Crockery stands on this loose shelf in a sideboard cupboard, dinner plates of 270 mm among it, up to 15 kg spread over the shelf. The cupboard is 457 mm wide between its side walls. Measured forward from the face of its back panel, two supports on each wall stand at 48 and 293 mm; each sticks out 10 mm, with a collar 1.5 mm thick against the wall that rises above the seat. The front is angled, so the shut door comes as near as 361 mm at the outer end. Left and right cupboards mirror each other. The front edge shows when the door is open, in a teak-finished case. The owner should be able to lift the shelf out. Production is 800 a year.

I keep the shelf rectangular instead of following the angled front, so the same board serves both cupboards and needs only a saw. It is 18 mm teak-veneered plywood, 451 mm long. That leaves 3 mm at each end, which clears the supports' collars and gives 7 mm of bearing on each.

The board is 309 mm deep, and 1 mm of teak edging glued to the front makes it 310. Plates of 270 fit, the front supports sit 20 mm behind the edge, and with 3 mm left at the back, about 48 mm stays free to the door at its nearest point.

With 150 N spread over 451 mm and a modulus of 5,000 N/mm², the sag is about 0.2 mm. The shelf has no holes or notches, so it simply lifts off.

CAD program (CadQuery, mm):

```python
"""Cupboard shelf, without its edging.

The origin is on the underside, at the middle of the finished length and depth:
158 mm forward of the back panel's face. The front faces -Y.
"""

import cadquery as cq

T = 18
EDGE = 1  # teak edging on the boards' show edges
HALF = 740  # half the width of the case
INNER = HALF - T
BASE_KINK = 265
CUPBOARD_SHELF_D = 310
SHELF_PLAY = 3  # at each end of a loose shelf
SHELF_W = INNER - BASE_KINK - 2 * SHELF_PLAY

shelf = cq.Workplane("XY", origin=(0, EDGE - CUPBOARD_SHELF_D / 2, 0)).box(
    SHELF_W, CUPBOARD_SHELF_D - EDGE, T, centered=(True, False, False)
)

result = shelf
```
